- Keeps a toothed belt from running off an idler pulley; one on each end face, 2,000 a year.
- Pulley: 51.4 mm over the teeth, 32 wide, with three M3 threads on a 41 mm circle in each face. The belt is 30 wide and its back runs at 54.4 mm diameter.
- The pulley turns about a fixed axle. Parts of 22 mm diameter stand still in the middle of each face.
- On one side a loose spacer with a 26 mm collar lies just inside the face. The flange should stop it falling out during assembly.
- The housing's walls are 4 mm from each face, and its room is 59 mm high around the axis.
- Only light side force from the belt. Speed up to 1,100 rpm, some dust.

The flange has to stand a little above the belt's back and otherwise take no room. At 55 mm diameter it rises 0.3 mm above the 54.4 mm belt and leaves 2 mm to the housing.

A 1 mm sheet is stiff enough, as it is backed by the pulley nearly to its edge and sees only tracking force. It also leaves 3 mm to the wall for low button heads, since 1 mm can't take a countersink.

The 23.2 mm bore does two jobs. It clears the fixed 22 mm parts by 0.6 mm all round, and it is smaller than the 26 mm collar, so the spacer stays captive.

Laser cutting gives the outline, bore and three 3.4 mm holes in one step from DC01. Tumbling takes off the burr that would wear the belt's edge, and zinc plating keeps off rust. The part is symmetrical, so it fits either face.

CAD program (build123d, mm):

```python
"""Pulley flange."""

import math
from build123d import *

CLEARANCE = {3: 3.4, 4: 4.5, 5: 5.5}
FLANGE_D, FLANGE_BORE, FLANGE_T = 55, 23.2, 1
FLANGE_PCD = 41
FLANGE_ANGLES = (60, 180, 300)


def on_circle(pcd, angles):
    return [(pcd / 2 * math.cos(math.radians(a)), pcd / 2 * math.sin(math.radians(a))) for a in angles]


with BuildPart() as flange:
    with BuildSketch():
        Circle(FLANGE_D / 2)
        Circle(FLANGE_BORE / 2, mode=Mode.SUBTRACT)
        with Locations(on_circle(FLANGE_PCD, FLANGE_ANGLES)):
            Circle(CLEARANCE[3] / 2, mode=Mode.SUBTRACT)
    extrude(amount=FLANGE_T)

result = flange.part
```
